The steered front wheel of a street sweeper turns on a fixed axle, and this hub joins its rim to two 6204 bearings (20 × 47 × 14 mm). From the wheel's middle plane, the bearings' outer faces lie 45 mm out on both sides with a 62 mm spacer between their inner rings; the rim's disc is 5 mm thick, centred on that plane, with a 60 mm bore and four M10 bolts on a 100 mm circle. A magnetic speed ring, 60 mm in bore and 10 mm wide, sits flush with one end and must stay on when the rim comes off; the wheel carries 3 kN, three times that over kerbs, in rain and up to 70 °C, for 200 machines a year.

Rim and speed ring share a 60 mm bore, so the order of the features settles the shape. The flange stands between them: the rim slides off over one end, and the ring stays behind the flange on the other.

I turn the hub from 6061-T6 bar, which stands rain without paint. The outer rings turn under load and would creep in a loose seat. Aluminium outgrows steel by 47 × 11 × 10⁻⁶ × 50 = 0.026 mm between 20 and 70 °C, so the seats are bored 0.03 mm tight. Each is 14 mm deep and ends on a 3 mm shoulder. That puts the shoulders 62 mm apart, like the spacer. The press alone doesn't hold every ring: a 6204 may measure 0.011 mm under 47, which leaves 0.019 mm at 20 °C and makes it 0.007 mm loose at 70 °C. Both outer rings therefore go in with a bearing retaining compound rated for at least 100 °C. Rings and seats are degreased first, the compound is kept off the bearings' seals, and it cures before the wheel carries load.

The flange is 124 mm across and 14 mm thick, which gives the M10 threads 1.4 diameters in aluminium. The body is 59.8 mm across and leaves 6.4 mm of wall round the bearings.

The part in FreeCAD (millimetres):

```python
"""Front hub. The rim comes off over one end; the pole ring sits on the other, behind the flange"""

import math
import FreeCAD as App
import Part
from FreeCAD import Vector

UP = Vector(0, 0, 1)
HUB_PRESS = 0.03  # on the diameter, under a full-size ring; the hub's growth takes 0.026 of it by 70 C, so the outer rings go in with retaining compound too
RIM_T = 5
WHEEL_PCD = 100
HUB_D = 60
HUB_HALF = 45
BALL = (20, 47, 14)  # 6204


def polar(r, angle):
    return (r * math.cos(math.radians(angle)), r * math.sin(math.radians(angle)))


def circle_of(pcd, count, start=45):
    return [polar(pcd / 2, start + 360 * k / count) for k in range(count)]


def holes(shape, spots, d, span):
    pegs = [Part.makeCylinder(d / 2, span[1] - span[0], Vector(x, y, span[0]), UP) for x, y in spots]
    return shape.cut(pegs)


def turned(profile):
    """Revolves a half section (radius, z) about z."""
    points = [Vector(x, 0, z) for x, z in profile]
    section = Part.Face(Part.makePolygon(points + points[:1]))
    return section.revolve(Vector(0, 0, 0), UP, 360)


seat, r, flange, face = (BALL[1] - HUB_PRESS) / 2, HUB_D / 2 - 0.1, WHEEL_PCD / 2 + 12, -RIM_T / 2
inner = HUB_HALF - BALL[2]
hub = turned([(seat + 0.5, -HUB_HALF), (r - 1, -HUB_HALF), (r, 1 - HUB_HALF), (r, face - 14), (flange, face - 14), (flange, face), (r, face), (r, HUB_HALF - 1), (r - 1, HUB_HALF), (seat + 0.5, HUB_HALF),
              (seat, HUB_HALF - 0.5), (seat, inner), (seat - 3, inner), (seat - 3, -inner), (seat, -inner), (seat, 0.5 - HUB_HALF)])
hub = holes(hub, circle_of(WHEEL_PCD, 4), 10, (face - 14, face))

result = hub
Part.show(result)
```
